This open hull carries all units of a pool-cleaning robot. Datum: pool floor under its middle; x travel, y across, z up, in mm.
- Dry unit: feet at z 18.5, 3.5 mm screws from below at (±24, -105) and (±24, 100). Its Ø23 shaft boss leaves toward +y at x 15.5, z 61; a belt from there to the +x roller pulls 204 N.
- Brushes: Ø100, axes at x ±170, z 50.
- Baskets: fed through upward mouths, outside x ±(84 to 115.5), y ±82, z 112.
- Side rails: Ø13.8 stems at x ±105, z 59, reaching in to y ±157, 4.2 mm screws; up to 196 N on one. Belt idlers, bore 18.9 narrowing outward to 18.5, turn round them at y ±(164.5 to 181.5).
- End hoods: 3.5 mm screws, y ±95, z 183.
- Shell screws: 4.2 mm, x 0, z 222, through the hull into the spine, a beam across its top that stands at z 222 on ribs at x ±41. Handle pivots: M6, x 0, z 194, 100 N each.
- Takes in 16 m³/h; drains 12 litres in 20 s.
- Drain valves: Ø46 rubber umbrellas under the floor at (±68, ±112), on Ø5 stems; the pump's suction shuts them.
- 20,000 a year.

One piece has to hold the roller mounts, pivots and dry unit in line, so I mould it in ABS with 2.5 mm walls. The walls widen upward, which lets the core draw.

Below z 88 the +y side steps in to y 142.6 along its whole length, and the other side does so at its corners. That makes room for belts and for four tubes, 19 mm outside at the root and tapering outward, which take the rail stems inside and the idlers outside. The +x tubes have round bores and locate the rails; the -x bores are slots with 0.5 mm each way, because two mouldings never agree exactly over 210 mm. A box under each tube leads its load into the wall.

Two 2.2 mm webs run from the +x tube on the +y side, inside the belt's loop, with a rib behind their ends, to brace the tube against the belt's pull.

Risers rise from 28 x 162 mm floor slots to the basket mouths. Four groups of six 11 mm holes drain the floor. Slides form the side and end holes. Inside corners along the floor have a 1.2 mm radius.

CAD program (build123d, mm):

```python
"""Tub."""

import functools
import math
from build123d import *

DRAFT, FINE = 1, 0.6  # usual draft; draft of ribs, bores and teeth
WALL = 2.5
COVE = 1.2
PILOT = {2.2: 1.7, 2.9: 2.3, 3.5: 2.8, 4.2: 3.4}  # holes for thread-forming screws
CLEAR = {2.2: 2.5, 2.9: 3.2, 3: 3.4, 3.5: 3.9, 4: 4.5, 4.2: 4.6, 5: 5.5, 6: 6.4}  # holes that screws pass
UP = (0, 0, 1)
DOWN = (0, 0, -1)
EAST = (1, 0, 0)
NORTH = (0, 1, 0)
SOUTH = (0, -1, 0)
SIDES = (-1, 1)
CORNERS = [(i, j) for i in SIDES for j in SIDES]
ARCH = 590  # radius of the arched top edge
LEDGE_Z = 230
SHELL_SCREW_Y, SHELL_SCREW_Z = 186.2, 222
TUB = [(16, 115, 162), (67, 116, 163), (117, 137.8, 166), (232, 139.8, 172.6)]  # rows of (height, half length, half width)
FLOOR_Z, TUB_TOP = TUB[0][0] + WALL, LEDGE_Z - WALL
BAY_X, BAY_Y, BAY_Z = 90, 142.6, 88  # steps for the drive belt and the rails' posts
INTAKE_X, INTAKE_Y, INTAKE_Z = (82.4, 116.5), 83.6, 112  # riser from the intake slot to the basket
INTAKE_LIP = 1.8  # the end wall's lower edge, behind the brush
DRAINS = [(68 * i, 112 * j) for i, j in CORNERS]
DRAIN_HOLES = (13.5, 11)
WEIR_X, WEIR_Y = (137, 139.35), 167  # the end wall goes on up to the basket's rim
WING_Z, WING_R, WING_AT = 170, 34, (134, 135)
AXLE_X = 170
AXLE_Z = 50
XL = (5.08, 12.7, 0.78, 0.25, 1.27, 0.69, 1.29)  # ISO 5296 XL 050; the 10 teeth in mesh bear 290 N, and a stall pulls 205 N
MAIN_TEETH = 20
MOTOR_TEETH = 20
XL_TEETH = 81
TRACK_Y = 173
POST_X, POST_Z = 105, 59
POST_D, POST_BORE, POST_Y, POST_END, POST_FOOT = 19, 14, 157, 181.5, 42.5  # a tube on a box; the rail's stem goes into it as far as POST_Y
POST_FLOAT = 0.5  # the right-hand post locates a rail; the left-hand post's bore is a slot that gives this much each way, as do the screw holes in the rail
STRUT_X, STRUT_Z, STRUT_THICK, STRUT_RIB = 42, (52, 63), 2.2, (2.8, 12)  # two webs inside the drive belt's loop brace its post, and end over a rib in the tub
GUIDE_WIDE = 17
SPINE_Y = 164
SPINE_SEAT_X = 41  # ribs of the tub that the spine stands on
LID_SLIT = 0.3
RIM_X, RIM_Y, RIM_TOP, RIM_FALL = (48.5, 142), 157, 226, 5.8  # the rim falls outward by RIM_FALL degrees
HOOD_SCREW_Y = 95
HOOD_SCREW_Z = 183
PIVOT_Z = 194
PIVOT_HEX = 15
BUSH_Y = (174, 200, 210.5)
PIVOT_NUT_Y, PIVOT_NUT_D = 167, 8.5
BOX_FEET = [(-24, -105), (24, -105), (-24, 100), (24, 100)]
MOTOR_Z = 61
SEAL_BOSS = 23


def slope(angle):
    return math.tan(math.radians(angle))


def sag(x, radius=ARCH):
    return radius - math.sqrt(radius**2 - x**2)


def peg(at, d, length, way=UP, draft=DRAFT):
    """A round boss or core pin: d across at its root, narrowing along way."""
    plane = Plane(at, z_dir=way)
    return Solid.make_cone(d / 2, d / 2 - length * slope(draft), length, plane) if draft else Solid.make_cylinder(d / 2, length, plane)


def hole(at, d, length, way=UP):
    return peg(at, d, length, way, 0)


def pilot(at, size, deep, way=UP):
    """A cored hole for a thread-forming screw, from its mouth."""
    return peg(at, PILOT[size] + deep * slope(FINE), deep, way, FINE)


def brick(x0, x1, y0, y1, z0, z1):
    return Solid.make_box(abs(x1 - x0), abs(y1 - y0), abs(z1 - z0), Plane((min(x0, x1), min(y0, y1), min(z0, z1))))


def outline(z, x0, x1, y0, y1, r=0):
    wire = Wire.make_polygon([(x0, y0, z), (x1, y0, z), (x1, y1, z), (x0, y1, z)])
    return Face(wire).fillet_2d(r, wire.vertices()).outer_wire() if r else wire


def stack(*rows):
    """Straight walls through rounded rectangles (z, x0, x1, y0, y1, r)."""
    return Solid.make_loft([outline(*row) for row in rows], ruled=True)


def pad(x0, x1, y0, y1, z0, z1, r=0, draft=DRAFT):
    """A rib, block or pocket with its root at z0, narrowing toward z1."""
    (x0, x1), (y0, y1), t = sorted((x0, x1)), sorted((y0, y1)), abs(z1 - z0) * slope(draft)
    return stack((z0, x0, x1, y0, y1, r), (z1, x0 + t, x1 - t, y0 + t, y1 - t, r and max(r - t, 0.3)))


def hexagon(at, flats, length, way=UP, draft=FINE, corner=None):
    """A hexagonal key or socket with its root at at, narrowing along way."""
    plane = Plane(at, x_dir=corner, z_dir=way)
    rings = [[plane.from_local_coords(Vector(f / math.sqrt(3), 0, z).rotate(Axis.Z, 60 * k)) for k in range(6)] for f, z in ((flats, 0), (flats - 2 * length * slope(draft), length))]
    return Solid.make_loft([Wire.make_polygon(ring) for ring in rings], ruled=True)


def turned(points):
    """A section of (r, z) points, turned about Z."""
    return Solid.revolve(Face(Wire.make_polygon([(r, 0, z) for r, z in points])), 360, Axis.Z)


def slotted(section, each_way):
    """A hole with a section of (r, z) points, drawn out along X."""
    half = turned(section) & brick(0, 50, -50, 50, -100, 100)
    middle = Face(Wire.make_polygon([(-each_way, s * r, z) for s, run in ((1, section), (-1, section[::-1])) for r, z in run if r]))
    return Solid.extrude(middle, (2 * each_way, 0, 0)).fuse(*around(half.solid().moved(Pos(each_way, 0)), 2)).clean()


def notch_normals(part, where):
    """The sharp inside edges of a piece, among those whose middles lie where asked, each with the normals of its two faces."""
    sides = {}
    for face in part.faces():
        for edge in face.edges().filter_by(lambda e: where(e @ 0.5)):
            sides.setdefault(edge, []).append((face.normal_at(edge @ 0.5), edge % 0.5))
    return {edge: (normal, other[0][0]) for edge, ((normal, along), *other) in sides.items() if other and normal.cross(other[0][0]).dot(along) < -0.5}


def notches(part, where=lambda at: True):
    return list(notch_normals(part, where))


def at_level(*heights):
    return lambda at: any(abs(at.Z - z) < 0.01 for z in heights)


def coves(part, radius, where, least, over=0):
    """Strips that round the straight inside edges longer than least, and run over their ends by over."""
    strips = []
    for edge, (a, b) in notch_normals(part, where).items():
        if edge.length < least:
            continue
        way = (edge @ 1 - edge @ 0).normalized()
        start = edge @ 0 - way * over
        centre, back = start + (a + b) * radius / (1 + a.dot(b)), start - (a + b) * 0.4
        arc = Edge.make_three_point_arc(centre - a * (radius + 0.06), centre - (a + b).normalized() * radius, centre - b * (radius + 0.06))
        strips.append(Solid.extrude(Face(Wire([arc, Edge.make_line(arc @ 1, back), Edge.make_line(back, arc @ 0)])), way * (edge.length + 2 * over)))
    return strips


def around(shape, count, start=0):
    return [shape.rotate(Axis.Z, start + 360 * k / count) for k in range(count)]


def twins(*shapes):
    """The shapes, and their like on the other side of the plane y = 0."""
    return [*shapes, *(s.mirror(Plane.XZ) for s in shapes)]


def under(z, radius=ARCH):
    """All that lies below an arch whose crown is at z."""
    ends = [(x, -300, z - sag(x, radius)) for x in (-280, 280)]
    foot = Wire.make_polygon([ends[1], (280, -300, -100), (-280, -300, -100), ends[0]], close=False)
    return Solid.extrude(Face(Wire([Edge.make_three_point_arc(ends[0], (0, -300, z), ends[1]), *foot.edges()])), (0, 600, 0))


def haunch(thick, *rows):
    """A drafted web in the plane y = 0, through rows of (z, x0, x1) from its root."""
    half = lambda z: thick / 2 - abs(z - rows[0][0]) * slope(FINE)
    return stack(*((z, *sorted((x0, x1)), -half(z), half(z)) for z, x0, x1 in rows))


def rim_plane(lift=0):
    """The sloping top of the right basket's rim."""
    return Plane((RIM_X[0], 0, RIM_TOP + lift), x_dir=Vector(EAST).rotate(Axis.Y, RIM_FALL), z_dir=Vector(UP).rotate(Axis.Y, RIM_FALL))


def below_rim(lift=0):
    return brick(-100, 200, -250, 250, -300, 0).moved(Location(rim_plane(lift)))


def tub_y(z):
    (z0, _, y0), (z1, _, y1) = TUB[-2:]
    return y0 + (y1 - y0) * (z - z0) / (z1 - z0)


def facing(at, way, x_dir=None):
    """A place whose Z points along way."""
    return Location(Plane(at, x_dir=x_dir, z_dir=way))


def pitch_radius(belt, teeth):
    return belt[0] * teeth / (2 * math.pi)


def belt_centres(belt, teeth, big, small):
    """How far apart two pulleys stand in an endless belt."""
    r1, r2, span = pitch_radius(belt, big), pitch_radius(belt, small), 100
    for _ in range(20):
        lean = math.asin((r1 - r2) / span)
        span = (belt[0] * teeth - r1 * (math.pi + 2 * lean) - r2 * (math.pi - 2 * lean)) / (2 * math.cos(lean))
    return span


XL_CENTRES = belt_centres(XL, XL_TEETH, MAIN_TEETH, MOTOR_TEETH)
XL_RISE = math.degrees(math.asin((MOTOR_Z - AXLE_Z) / XL_CENTRES))
MOTOR_X = AXLE_X - XL_CENTRES * math.cos(math.radians(XL_RISE))


@functools.cache
def tub_body(by):
    body = stack(*((z + by * (k == 0), by - x, x - by, by - y, y - by, 5 - by) for k, (z, x, y) in enumerate(TUB)))
    step = [(BAY_Y - by, 8), (BAY_Y - by + 1.4, BAY_Z + by - 1), (200, BAY_Z + by + 1), (200, 8)]
    far = Solid.extrude(Face(Wire.make_polygon([(-200, y, z) for y, z in step])), (400, 0, 0))
    corner = (far & Solid.extrude(Face(Wire.make_polygon([(x - by, y, 0) for x, y in ((BAY_X + 2, 130), (200, 130), (200, 200), (BAY_X, 200))])), (1.1, 0, 100))).solid().mirror(Plane.XZ)
    body = (body - [far, corner, corner.mirror(Plane.YZ)]).solid()
    return body.fillet(COVE + by, notches(body))


def tub_side_holes(side):
    """What the side slides form in the tub's near (-1) or far (1) wall."""
    way, out = (0, -side, 0), lambda x, y, z: (x, side * y, z)
    holes = [hexagon(out(0, BUSH_Y[1], PIVOT_Z), PIVOT_HEX + 0.15, BUSH_Y[1] - BUSH_Y[0], way, corner=UP), hole(out(0, 190, PIVOT_Z), PIVOT_NUT_D, 24, way)]
    holes += [peg(out(0, 190, SHELL_SCREW_Z), CLEAR[4.2] + 0.5, 21, way, FINE), *(pilot(out(s * POST_X, POST_Y, POST_Z), 4.2, 14, way) for s in SIDES)]
    return holes + [hole((MOTOR_X, 160, MOTOR_Z), SEAL_BOSS + 1, 20.5, SOUTH)] * (side > 0)


def tub_end_holes(side):
    return twins(hole((side * 200, HOOD_SCREW_Y, HOOD_SCREW_Z), CLEAR[3.5], 64.5, (-side, 0, 0)))


def tub_wing():
    """Carries the side wall on round a corner of the shell."""
    rings = []
    for z, less in ((WING_Z, 0.6), (TUB_TOP, 0)):
        arcs = [Edge.make_three_point_arc(*(Vector(*WING_AT, z) + Vector(r, 0).rotate(Axis.Z, a) for a in (29 + 2 * less, 58, 92))) for r in (WING_R - less, WING_R - 2.8 + less)]
        rings.append(Wire([arcs[0], Edge.make_line(arcs[0] @ 1, arcs[1] @ 1), arcs[1], Edge.make_line(arcs[1] @ 0, arcs[0] @ 0)]))
    return (Solid.make_loft(rings, ruled=True) - tub_body(WALL / 2)).solid()


def intake_bore(by=0):
    """Inside the riser: its three free walls lean with their outsides."""
    lean = (INTAKE_Z - TUB[0][0]) * slope(DRAFT)
    lip = TUB[0][1] - INTAKE_LIP
    rows = [(TUB[0][0], 0, lip), (INTAKE_Z, lean, lip - (INTAKE_Z - TUB[0][0]) * slope(FINE))]
    return stack(*((z, INTAKE_X[0] + WALL + t - by, x + by, WALL + t - INTAKE_Y - by, INTAKE_Y - WALL - t + by, 1.5 + by) for z, t, x in rows))


def tub_post(give):
    """Carries a rail and a guide roller; the rail's stem has give each way along X. Y up, and Z outward from the wall of the bay"""
    tall, seat, shoulder, low = POST_END - BAY_Y, POST_Y - BAY_Y, TRACK_Y - GUIDE_WIDE / 2 - 0.5 - BAY_Y, POST_FOOT - POST_Z
    r, bore = POST_D / 2, lambda z: POST_BORE / 2 - (tall - z) * slope(FINE)
    with BuildPart() as post:
        add([peg((0, 0, 0), POST_D, tall, UP, FINE), pad(-r - 0.1, r + 0.1, low, -1, 0, shoulder, 1.5, FINE)])
        add([pad(s * (r - 2.6), s * (r - 0.2), 24 - POST_Z, BAY_Z + 1 - POST_Z, 0, 4.4) for s in SIDES])  # lead its load into floor and roof
        add(pad(2.2 - r, r - 2.2, low + 2.2, -r - 0.2, shoulder, 1, 0.8, FINE), mode=Mode.SUBTRACT)
        section = [(0, tall), (bore(tall) + 0.5, tall), (bore(tall), tall - 0.5), (bore(1), 1), (0, 1)]
        add(slotted(section, give) if give else turned(section), mode=Mode.SUBTRACT)
        add(turned([(0, 1), (4.3, 1), (4.1, seat), (0, seat)]))  # boss of the rail's screw
    return post.part


def belt_strut():
    """Holds the drive belt's centres: two webs from the far right post toward the motor, and a rib behind their ends"""
    top, reach, (thick, deep) = TRACK_Y - GUIDE_WIDE / 2 - 1 - BAY_Y, POST_X - 2, STRUT_RIB
    web = haunch(STRUT_THICK, (0, STRUT_X - 4, reach), (6, STRUT_X - 3.8, reach - 0.1), (top, POST_X - 30, reach - 0.3))
    inside = [peg((POST_X, BAY_Y, POST_Z), POST_D - 2, 30, NORTH, FINE), brick(POST_X - POST_D / 2 + 1, POST_X, BAY_Y, TRACK_Y, POST_FOOT, POST_Z)]
    rib = pad(STRUT_X - thick / 2, STRUT_X + thick / 2, BAY_Y - WALL - deep, BAY_Y + 2, FLOOR_Z - 1, BAY_Z - 8, 0, FINE) & tub_body(WALL / 2)
    return [*((web.moved(facing((0, BAY_Y, z), NORTH, EAST)) - inside).solid() for z in STRUT_Z), rib.solid()]


with BuildPart() as tub:
    add(tub_body(0))
    add([w.mirror(plane) if plane else w for w in twins(tub_wing()) for plane in (None, Plane.YZ)])
    add(tub_body(WALL), mode=Mode.SUBTRACT)
    add(under(TUB_TOP), mode=Mode.INTERSECT)
    weir = pad(*WEIR_X, -WEIR_Y, WEIR_Y, 209, 220, 0, FINE) & below_rim()
    add(around((weir - (brick(0, 200, -RIM_Y - 0.6, RIM_Y + 0.6, 200, 230) - below_rim(-2 - LID_SLIT))).solid(), 2))
    riser = pad(INTAKE_X[0], INTAKE_X[1] + 0.7, -INTAKE_Y, INTAKE_Y, FLOOR_Z - 1, INTAKE_Z, 4) & tub_body(WALL / 2)
    add(around(riser, 2))
    fillet(notches(tub.part, at_level(FLOOR_Z)), COVE)
    add(coves(tub.part, COVE, lambda at: abs(at.Z - BAY_Z - WALL) < 1 and abs(at.Y) > POST_Y, 25) + coves(tub.part, COVE, lambda at: at.Z < AXLE_Z, 25, COVE))  # along the bays and risers
    add(around(intake_bore(), 2), mode=Mode.SUBTRACT)
    add([(peg((x, y, FLOOR_Z), 12, WALL) - brick(x - 7, x + 7, y - 7, y, 0, 30)).solid() for x, y in BOX_FEET])  # seats of the sealed unit
    add([h for x, y in BOX_FEET for h in (hole((x, y, FLOOR_Z), 8, WALL), hole((x, y, FLOOR_Z), CLEAR[3.5], WALL, DOWN))], mode=Mode.SUBTRACT)
    for x, y in DRAINS:
        add([hole((x, y, FLOOR_Z), 5.1, WALL, DOWN), *(h.moved(Pos(x, y)) for h in around(hole((DRAIN_HOLES[0], 0, FLOOR_Z), DRAIN_HOLES[1], WALL, DOWN), 6))], mode=Mode.SUBTRACT)
    for side in SIDES:
        way = (0, side, 0)
        post = [tub_post(POST_FLOAT * (s < 0)).moved(facing((s * POST_X, side * BAY_Y, POST_Z), way, (-side, 0, 0))) for s in SIDES]
        seats = [(pad(x - 1.4, x + 1.4, side * (SPINE_Y + 1.8), side * 180, 160, SHELL_SCREW_Z, 0, FINE) & tub_body(WALL / 2)).solid() for x in (-SPINE_SEAT_X, SPINE_SEAT_X)]
        seats.append(pad(-7.5, 7.5, side * (PIVOT_NUT_Y - 0.1), side * (PIVOT_NUT_Y + 2.3), PIVOT_Z - 18, PIVOT_Z + 7.5, 0, 0.5))
        wall = tub_y(PIVOT_Z) - 1.5
        gussets = [stack((0, -34, 34, -1.2, 1.2), (17, -10, 10, -0.9, 0.9)), stack((-0.6, -1.2, 1.2, -34, 0), (17, -0.9, 0.9, -10, 0))]
        add([*post, *seats, peg((0, side * wall, PIVOT_Z), 23, 187.5 - wall, way), peg((0, side * (tub_y(SHELL_SCREW_Z) - 1), SHELL_SCREW_Z), 9, SHELL_SCREW_Y - WALL - tub_y(SHELL_SCREW_Z) + 0.8, way)])
        add([g.moved(facing((0, side * wall, PIVOT_Z), way, (-side, 0, 0))) for g in gussets])
        add(tub_side_holes(side) + tub_end_holes(side), mode=Mode.SUBTRACT)
    add(belt_strut())
    fillet(notches(tub.part, lambda at: STRUT_X - 5 < at.X < BAY_X and at.Y > BAY_Y - WALL - STRUT_RIB[1] - 1 and at.Z < BAY_Z - 7), COVE)

result = tub.part
```
